- One jaw lies above and one below the block that holds a track unit's front axle in its tension arm.
- Datum: the king pin's axis, about which the block turns by 1 degree. The pin is 30 mm and passes through both jaws.
- Block: 110 mm long fore and aft, and it pushes up on the upper jaw with as much as 135 kN.
- Arm cheeks: inner faces 78 mm to each side of the pin.
- Back plate: between the jaws, from 86 to 118 mm behind the pin.
- Two M16 adjusting screws hang from the upper jaw, 70 mm behind the pin and 58 mm to each side. They move wedges beneath.
- Mud gets in and must get out below.
- 400 a year.

Between its two welded edges the jaw is a short, wide beam. Under 135 kN across a 156 mm span, with both edges held, the moment is about 135 x 156 / 12 = 1.76 kN m. At those edges, 206 mm of 19 mm plate sees some 141 MPa, which S355 of this thickness carries with a factor of 2.4.

It runs from 88 mm ahead of the pin to 118 mm behind. That covers the block and ends flush with the back plate, so the three can be welded into a box.

The screw holes are 17.5 mm. The lower jaw needs no screws, but the same holes let mud fall out from under the wedges, so both jaws are one laser-cut piece. The king pin's hole is reamed in line through both after welding, as the pin would bind if each were finished alone.

The model, in build123d:

```python
"""Arm jaw."""

from build123d import *

T19 = 19.05
CLEARANCE = {8: 9, 10: 11, 12: 13.5, 16: 17.5, 20: 22}
CHEEK_W = 97
JAW_X = (-88, 118)
ADJUSTER_D = 16
ADJUSTER_X = 70
ADJUSTER_W = 58
JAW_W = CHEEK_W - T19
KING_D = 30
UP = (Align.CENTER, Align.CENTER, Align.MIN)
ADJUSTER_HOLES = [(ADJUSTER_X, y) for y in (-ADJUSTER_W, ADJUSTER_W)]

with BuildPart() as jaw:
    with Locations((sum(JAW_X) / 2, 0)):
        Box(JAW_X[1] - JAW_X[0], 2 * JAW_W, T19, align=UP)
    Hole(KING_D / 2)
    with Locations(*ADJUSTER_HOLES):
        Hole(CLEARANCE[ADJUSTER_D] / 2)  # for the screws above; below they drain

result = jaw.part
```
